At the top right corner of an aircraft's tail, this piece joins the tailplane's end to a fin that leans 18° from upright, its foot outboard, and sweeps 7°, its foot forward. From the leading edge at the tailplane's end face, the two leading edges meet 19 mm outboard and the fin's 0.8 mm skins begin 22 mm down from there; both sections are 24 mm thick and 196.5 mm long, two M4 screws enter the tailplane 50 and 155 mm aft, a plug socket with a 16 x 12.6 mm flange stands 1.5 mm proud at 105 mm, and the fin's 3 x 19 mm spar end arrives 74 mm aft. Between its skins the fin also has a leading edge strip, 9 mm deep, and a rear spar that takes the last 8 mm of the section. It passes up to 75 N between fin and tailplane, comes apart for transport, and is needed 150 times a year outdoors.

Two aerofoil sections meet at an angle here, with screws, a plug and a spar inside. That would take several glued wooden pieces, while nylon powder printing makes it in one and needs no tool at this volume.

The shell is 1.5 mm thick. The face against the tailplane is 4 mm, because the screw heads clamp it. Each screw has an 8 mm bore from outside for its 7 mm head, and a 4.5 mm hole through the face. A window of 20 x 15 mm clears the socket's flange.

On the fin's side a hollow spigot goes 10 mm into the skins for glue. Its open end takes the spar and lets the loose powder out. The piece is painted.

CAD program (CadQuery, mm):

```python
"""Right fin cap, in the wing's frame: x = 0 in the aircraft's middle and grows to the left, y runs aft from the wing's leading edge, z up from its flat underside.
The tailplane's leading edge meets its right end face at (-448, 1383, 328). The cap is drawn as the left one and mirrored at the end."""

import math
import cadquery as cq

GLUE = 0.1  # bond line between the spigot and the fin's skins
SLOT = 0.2  # the spigot's play to the fin's leading edge strip and rear spar
REAR_SPAR = 8
PLUG_WAY = (20, 15)
BOOM_X = 580
BOOM_Z = -19
TAIL_Y = 1383
TAIL_Z = 328
TAIL_HALF = 448
FIN_LEAN, FIN_SWEEP = 18, 7
FIN_H = (TAIL_Z - BOOM_Z) / math.cos(math.radians(FIN_LEAN))
CORNER_X = BOOM_X - FIN_H * math.sin(math.radians(FIN_LEAN))
FIN_PANEL = (22, 324)  # skinned part, down the leading edge from the corner
TAIL_THICK, TAIL_FLAT, TAIL_BLEND, TAIL_TAPER = 24, 160, 110, 11
TAIL_ARCS = ((3, 50), (15, 21), (70, 11))  # from the leading edge; one more arc runs into the flat side
TAIL_SKIN = 0.8
TAIL_STRIP = 9
TAIL_HINGE_Y = 200
TAIL_SCREWS, TAIL_LEAD_Y = (50, 155), 105
PRINT_WALL, SPIGOT = 1.5, 10
HINGE_GAP = 3.5


def sin(degrees):
    return math.sin(math.radians(degrees))


def cos(degrees):
    return math.cos(math.radians(degrees))


def tan(degrees):
    return math.tan(math.radians(degrees))


def turn_about(axis, degrees):
    return cq.Location((0, 0, 0), axis, degrees)


ACROSS = cq.Location(cq.Plane.named("YZ"))  # a flat piece that stands like a rib: its x aft, its y up
CORNER = cq.Location((CORNER_X, TAIL_Y, TAIL_Z))
FIN_IN_WING = CORNER * turn_about((0, 1, 0), 90 - FIN_LEAN) * turn_about((0, 0, 1), -FIN_SWEEP)  # x down its leading edge, z outward


def tangent_arcs(start, heading, turns):
    """Arcs that turn clockwise one after the other, each as (centre, radius, first heading, last heading)."""
    arcs, at = [], cq.Vector(*start)
    for radius, turn in turns:
        arcs.append((at - cq.Vector(-sin(heading), cos(heading)) * radius, radius, heading, heading - turn))
        at, heading = on_arc(arcs[-1], 1), heading - turn
    return arcs


def on_arc(arc, share, inset=0):
    centre, radius, first, last = arc
    heading = first + (last - first) * share
    return centre + cq.Vector(-sin(heading), cos(heading)) * (radius - inset)


TAIL_END = TAIL_HINGE_Y - HINGE_GAP


def tail_half(y, inset=0):
    """Half the thickness of fin and tailplane on the taper ahead of the hinge."""
    r = TAIL_BLEND - inset
    return TAIL_THICK / 2 - inset - r * (1 - cos(TAIL_TAPER)) - (y - TAIL_FLAT - r * sin(TAIL_TAPER)) * tan(TAIL_TAPER)


def tail_outline(inset=0, end=TAIL_END):
    """The section of fin and tailplane, from the leading edge to "end", drawn with its chord along x."""
    nose = tangent_arcs((0, 0), 90, TAIL_ARCS)
    at, heading = on_arc(nose[-1], 1), nose[-1][3]
    nose += tangent_arcs((at.x, at.y), heading, [((TAIL_THICK / 2 - at.y) / (1 - cos(heading)), heading)])
    blend = tangent_arcs((TAIL_FLAT, TAIL_THICK / 2), 0, [(TAIL_BLEND, TAIL_TAPER)])[0]

    def spot(arc, share, side):
        p = on_arc(arc, share, inset)
        return (p.x, side * p.y)

    outline = cq.Workplane("XY").moveTo(inset, 0)
    for arc in nose:
        outline = outline.threePointArc(spot(arc, 0.5, 1), spot(arc, 1, 1))
    outline = (
        outline.lineTo(*spot(blend, 0, 1))
        .threePointArc(spot(blend, 0.5, 1), spot(blend, 1, 1))
        .lineTo(end, tail_half(end, inset))
        .lineTo(end, -tail_half(end, inset))
        .lineTo(*spot(blend, 1, -1))
        .threePointArc(spot(blend, 0.5, -1), spot(blend, 0, -1))
        .lineTo(*spot(nose[-1], 1, -1))
    )
    for arc in reversed(nose):
        outline = outline.threePointArc(spot(arc, 0.5, -1), spot(arc, 0, -1))
    return outline.close()


def fin_piece(x, length, inset, start, end):
    """A length of the fin's section between "start" and "end", in the wing's frame."""
    ahead = cq.Workplane("XY").rect(2 * start, TAIL_THICK).extrude(length)
    piece = tail_outline(inset, end).extrude(length).cut(ahead)
    return cq.Workplane(obj=piece.val().moved(FIN_IN_WING * cq.Location((x, 0, 0)) * ACROSS))


def fin_spigot(x):
    """The end of the cap that is bonded into the fin's skins, in the wing's frame: the plug, and the room inside it."""
    start, end = TAIL_STRIP + SLOT, TAIL_END - REAR_SPAR - SLOT
    plug = fin_piece(x - 3, SPIGOT + 3, TAIL_SKIN + GLUE, start, end)
    room = fin_piece(x - 4, SPIGOT + 5, TAIL_SKIN + GLUE + PRINT_WALL, start + PRINT_WALL, end - PRINT_WALL)
    return plug, room


def make_left_fin_cap():
    """The corner from fin to tailplane, in the wing's frame."""
    mitre = (90 - FIN_LEAN) / 2
    stretch = cq.Matrix([[1, 0, 0, 0], [0, 1 / cos(mitre), 0, 0], [0, 0, 1, 0], [0, 0, 0, 1]])

    def body(inset, start, stop):
        section = tail_outline(inset, TAIL_END - inset).val()
        sections = [
            section.moved(cq.Location((TAIL_HALF + start, TAIL_Y, TAIL_Z)) * ACROSS),
            section.transformGeometry(stretch).moved(CORNER * turn_about((0, 1, 0), mitre) * ACROSS),
            section.moved(FIN_IN_WING * cq.Location((FIN_PANEL[0] - stop, 0, 0)) * ACROSS),
        ]
        return cq.Workplane(obj=cq.Solid.makeLoft(sections, True))

    plug, room = fin_spigot(FIN_PANEL[0])
    end_face = cq.Workplane("YZ", origin=(TAIL_HALF, TAIL_Y, TAIL_Z))
    screws = [(y, 0) for y in TAIL_SCREWS]
    screw_holes = end_face.pushPoints(screws).circle(4.5 / 2).extrude(5)
    plug_way = end_face.center(TAIL_LEAD_Y, 0).rect(*PLUG_WAY).extrude(5).edges("|X").fillet(2)
    screw_ways = (
        cq.Workplane("YZ", origin=(TAIL_HALF + 5, TAIL_Y, TAIL_Z))
        .pushPoints(screws)
        .circle(4)
        .extrude(50)
    )
    return (
        body(0, 0, 0)
        .cut(body(PRINT_WALL, 4, 2))
        .union(plug)
        .cut(room)
        .cut(screw_holes)
        .cut(plug_way)
        .cut(screw_ways)  # the screws go in from outside
    )


result = make_left_fin_cap().mirror("YZ")
```
